The rod joins an air cylinder's piston to its tool plate. Lengths run from the end that bears on the piston, z = 0.

- Piston: a 10 mm socket 3.7 mm deep, with a lead-in 0.8 mm long. An O-ring 8 x 1 must seal there. An M5 screw enters 9.1 mm from this end and clamps with 4 N m.
- Tool plate: bears at z = 112.2; an M5 screw enters 7 mm, also at 4 N m. The rod must be held against turning from the side.
- Bush: 10 mm bore. At full stroke its centre is at z = 9.7, and 100 N may push sideways at z = 120.2.
- Retracted, the cap's outer face is at z = 107.7, and up to 1.35 mm higher as the bumper gives. The seal's lips measure 9.6 mm when free.
- Moist air and grease; 1,500 a year.

Bending sets the strength. The side push acts 110.5 mm from the bush, which makes 11.05 N m just where the tail's M5 thread hollows the rod. A 9.97 mm rod with a 5 mm hole sees 121 MPa, against 190 MPa yield for stainless steel 303. That steel also stands moist air and turns and taps well. The running surface is ground and polished for the seal.

The tail is reduced to 8.5 mm over 1.3 mm. With the socket's wall this makes the O-ring's groove, so the piston needs none.

At the plate end two flats, 8 mm apart and 4.2 mm long, take a spanner in the gap above the cap. The last 4 mm are only 9.4 mm thick. The edges of the flats, at most 9.63 mm across, therefore barely touch the 9.6 mm lips when the cap is slipped over the rod. A 30 degree taper leads the lips up to full size.

CAD program (CadQuery, mm):

```python
"""Piston rod. The end that bears on the piston lies on z = 0."""

import math
import cadquery as cq

STROKE = 90
BODY_L = 38 + STROKE
CAP_T = 12.25
BARREL_L = BODY_L - 2 * CAP_T
YOKE_GAP = 4.5
BREAK = 0.2  # chamfer of outlines, hole mouths and thin lands
PLAY = 0.03  # comes off each shaft that runs or is piloted
TAN_LEAD = math.tan(math.radians(30))  # slope of the lead-ins that seals and bushes pass
DRILL_POINT = 140
M5 = (5, 0.8, 4.2, 5.5)
GLAND_DEPTH = 0.75
GLAND_W = 1.3
ROD_D = 10
ROD_FLATS, ROD_FLATS_L = 8, 4.2  # for an 8 mm spanner
ROD_NOSE_D, ROD_NOSE_L = 9.4, 4  # keeps the edges of the flats under the lips of the rod seal
ROD_TAP_DEPTH, ROD_DRILL_DEPTH = 10, 13
TAIL_TAP_DEPTH, TAIL_DRILL_DEPTH = 11, 14  # for the piston screw
TAIL_D = ROD_D - 2 * GLAND_DEPTH  # carries the piston's O-ring
LAND, FRONT_LAND = 0.8, 1
HUB_L = 1
SEAL_GROOVE_W = 2.5
RING_W = 4
RING_PLAY = 0.1
ROD_SOCKET_DEPTH = 3.7
FLANGE_T = 1.2  # flange behind the piston, which lands on the rear bumper
RIM_L = RING_W + LAND + SEAL_GROOVE_W + FRONT_LAND
PISTON_L = RIM_L + HUB_L
FRONT_SPIGOT_L = 1.4
REAR_SPIGOT_L = 1.1
BUMPER_T = 3
BUMPER_TRAVEL = (BARREL_L - STROKE - RIM_L - FRONT_SPIGOT_L - REAR_SPIGOT_L) / 2  # what each bumper can give beyond the stroke
REAR_FLOOR = BUMPER_T - BUMPER_TRAVEL - REAR_SPIGOT_L + RING_PLAY + FLANGE_T
YOKE_Z = BODY_L + YOKE_GAP
HOLDER_Z = CAP_T - REAR_FLOOR + BUMPER_T
PISTON_Z = HOLDER_Z + FLANGE_T + RING_PLAY
ROD_Z = PISTON_Z + PISTON_L - ROD_SOCKET_DEPTH
ROD_L = YOKE_Z - ROD_Z


def point_length(d):
    """Length of a drill's point."""
    return d / 2 / math.tan(math.radians(DRILL_POINT / 2))


def half_section(points):
    """The sketch of a round piece from its (radius, height) corners."""
    return cq.Workplane("XZ").polyline(points).close()


def stepped_hole(*steps, mouth=BREAK, pointed=False):
    """What a hole of (diameter, depth) steps takes out below z = 0, with a chamfered mouth and, if pointed, the drill's cone."""
    points, top = [(0, 0)], 0
    if mouth:
        points, top = [(0, 0), (steps[0][0] / 2 + mouth, 0)], mouth
    for d, depth in steps:
        points += [(d / 2, -top), (d / 2, -depth)]
        top = depth
    points.append((0, -top - (point_length(steps[-1][0]) if pointed else 0)))
    return half_section(points).revolve(360, (0, 0, 0), (0, 1, 0))


r, tail, nose = (ROD_D - PLAY) / 2, TAIL_D / 2, ROD_NOSE_D / 2
rod = half_section([
    (0, ROD_L), (nose - BREAK, ROD_L), (nose, ROD_L - BREAK), (nose, ROD_L - ROD_NOSE_L),
    (r, ROD_L - ROD_NOSE_L - (r - nose) / TAN_LEAD),
    (r, GLAND_W + BREAK / 2), (r - BREAK / 2, GLAND_W), (tail, GLAND_W),
    (tail, BREAK), (tail - BREAK, 0), (0, 0),
]).revolve(360, (0, 0, 0), (0, 1, 0))

rod_hole = stepped_hole((M5[0], ROD_TAP_DEPTH), (M5[2], ROD_DRILL_DEPTH), pointed=True)
tail_hole = stepped_hole((M5[0], TAIL_TAP_DEPTH), (M5[2], TAIL_DRILL_DEPTH), pointed=True)
flats = (
    cq.Workplane("XY", origin=(0, 0, ROD_L))
    .rarray(1, ROD_FLATS + ROD_D, 1, 2)
    .rect(ROD_D, ROD_D)
    .extrude(-ROD_FLATS_L)
)

result = (
    rod
    .cut(rod_hole.translate((0, 0, ROD_L)))
    .cut(tail_hole.rotate((0, 0, 0), (1, 0, 0), 180))
    .cut(flats)
)
```
